Behind an opening in a camera robot's pedestal lie 48 V terminals, relays and a controller. Guests stand close by, so the opening must be closed, yet a technician has to get in with a hand tool.

Measured from the opening's centre on a flat aluminium wall:
- opening 156 mm wide and 384 mm high, corners of 7 mm radius;
- M4 threads through the 4.8 mm wall at x = ±87, y = ±63 and ±190;
- wall edges at x = ±101.6;
- push-button collars from y = 227 upwards, and the pedestal's foot plate at y = −215.

It carries no load beyond knocks and leaning hands. Drinks may splash it, and it is in full view. One per machine, 100 a year.

The eight threads sit beside the opening, so a plain flat cover can lap the wall all round. It measures 190 × 412 mm, which gives 17 mm of lap at the sides and 14 mm at top and bottom. It stays 6.6 mm inside the wall's edges, 9 mm above the foot plate and 21 mm below the buttons.

I use 2.28 mm 5052-H32, laser cut and powder coated. It is light to hold with one hand while the screws go in, and needs no folds: the screws are at most 127 mm apart up each side, and the long edges are pressed to the wall there.

The holes are 4.5 mm, so eight M4 screws start easily after coating. They need a tool, which keeps guests out. Corners have a 6 mm radius, so none is sharp. It isn't a sealed cover; it sheds splashes but won't stand a jet.

The model, in CadQuery:

```python
"""Service panel."""

import cadquery as cq

GAUGE_13 = 2.28
PANEL_W, PANEL_H = 190, 412
CLEARANCE = {2.5: 2.9, 3: 3.4, 4: 4.5, 5: 5.5, 6: 6.6, 8: 9, 10: 11}
BOTH = (-1, 1)

PANEL_SCREWS = [(s * 87, z) for s in BOTH for z in (-190, -63, 63, 190)]
length = PANEL_W
width = PANEL_H
thickness = GAUGE_13
corner = 6

plate = (
    cq.Workplane("XY")
    .box(length, width, thickness, centered=(True, True, False))
    .edges("|Z")
    .fillet(corner)
    .faces(">Z")
    .workplane(origin=(0, 0, thickness))
    .pushPoints(PANEL_SCREWS)
    .hole(CLEARANCE[4])
)

result = plate
```
